- Lifts one corner of a small acrobatic quadcopter; turns anticlockwise seen from above.
- Size: 3 inches across, 2 inch pitch (76.2 and 50.8 mm). The next propeller's disc is 2.15 mm away.
- Fits a motor with a flat 7.4 mm seat, a 1.49 mm shaft standing 4.5 mm above it, and two M2 threads 5 mm apart. The screws are 7 mm long and may enter the motor by 2 mm.
- Thrust 2.3 N at 45,000 rpm, from 12.7 mN m of steady torque.
- Hits grass, branches and sometimes concrete; it should bend before it breaks.
- Outdoors, in sun and cold. 6,000 a year of this hand.

Strikes decide the material: polycarbonate bends where a stiffer plastic snaps, and it moulds in one shot.

The 7 mm screws fix the hub at 5 mm high. It is an oval of 11 x 7.2 mm with 1° of draft, a 1.55 mm bore that centres on the shaft, and two 2.2 mm screw holes.

There are two blades, 10.4 mm wide at most. Pitch is true from 24 mm radius outward. Nearer the hub the blade's rise is held to 3.8 mm at most, so that the steep root stays within the hub's height; little thrust comes from there.

Thickness falls from 2.2 mm at the root to 1.15 mm near the tip, with a round nose and a 0.2 mm trailing edge. Thinner tips would need less torque, but fill less surely. At full speed a blade of about 0.4 g, centred 20 mm out, pulls 178 N. Over some 10 mm² at the root that is 18 MPa before bending, against about 60 for the plastic. Thrust has to be measured.

CAD program (build123d, mm):

```python
"""Propeller CCW."""

import functools
import math
from build123d import *

M2_CLEAR = 2.2
PROP_D, PROP_PITCH, PROP_HOLES, PROP_BORE = 76.2, 50.8, 5, 1.55
HUB_L, HUB_W, HUB_H, HUB_DRAFT = 11, 7.2, 5, 1
BLADE_Z, BLADE_CAMBER, BLADE_RISE = 2.8, 0.04, 3.8
BLADE_EDGE, BLADE_TAIL, BLADE_NOSE = 0.2, 1, 1.2  # the trailing edge, the length of the taper to it, and that of the round nose
BLADE_WALL = 1.1
BLADE = [(2, -2.2, 2.2, 2.2), (6, -3.2, 3.7, 1.8), (11, -4.4, 5.2, 1.45), (17, -4.7, 5.7, 1.3), (24, -4.5, 5.2, 1.25), (30, -3.9, 4.2, 1.2),
         (34, -3.4, 3.2, 1.15), (36.4, -3.1, 2.5, 1.15), (37.5, -2.8, 1.5, 1.15), (PROP_D / 2 - 0.05, -1.9, 0, 1.15)]
BOTTOM = (Align.CENTER, Align.CENTER, Align.MIN)


def blade_line(r, trailing, leading, t):
    """The point of the camber line at t, from 0 at the trailing edge to 1 at the leading edge."""
    chord = leading - trailing
    rise = min(chord * PROP_PITCH / (2 * math.pi * r), BLADE_RISE, 0.45 * chord)
    return trailing + t * chord, BLADE_Z + (t - 0.5) * rise + BLADE_CAMBER * chord * (4 * t * (1 - t) - 0.7)


def aerofoil(chord, thick):
    """Places along the chord from the trailing edge, and the thickness at each."""
    tail, nose, brow = min(BLADE_TAIL / chord, 0.27), min(BLADE_NOSE / chord, 0.27), (thick + BLADE_WALL) / 2
    return [(0, BLADE_EDGE), (tail / 2, 0.4 * BLADE_EDGE + 0.6 * BLADE_WALL), (tail, BLADE_WALL), (1.6 * tail, (thick + brow) / 2), (0.6, thick), (1 - nose, brow), (1 - nose / 4, 0.68 * brow)]


@functools.cache
def blade():
    """One anticlockwise blade along +x: a twisted aerofoil with a round nose and a thin trailing edge."""
    with BuildPart() as wing:
        for r, trailing, leading, thick in BLADE:
            line = [(*blade_line(r, trailing, leading, t), height / 2) for t, height in aerofoil(leading - trailing, thick)]
            with BuildSketch(Plane.YZ.offset(r)):
                with BuildLine():
                    points = [*((y, z + half) for y, z, half in line), blade_line(r, trailing, leading, 1), *((y, z - half) for y, z, half in reversed(line))]
                    skin = Spline(*points)
                    Line(skin @ 1, skin @ 0)
                make_face()
        loft()
    return wing.part


@functools.cache
def make_propeller_ccw():
    with BuildPart() as prop:
        for z in (0, HUB_H):
            with BuildSketch(Plane.XY.offset(z)):
                lean = z * math.tan(math.radians(HUB_DRAFT))
                Ellipse(HUB_L / 2 - lean, HUB_W / 2 - lean)
        loft()
        with PolarLocations(0, 2):
            add(blade())
        Cylinder(PROP_BORE / 2, HUB_H, align=BOTTOM, mode=Mode.SUBTRACT)
        with GridLocations(PROP_HOLES, 0, 2, 1):
            Cylinder(M2_CLEAR / 2, HUB_H, align=BOTTOM, mode=Mode.SUBTRACT)
    return prop.part


result = make_propeller_ccw()
```
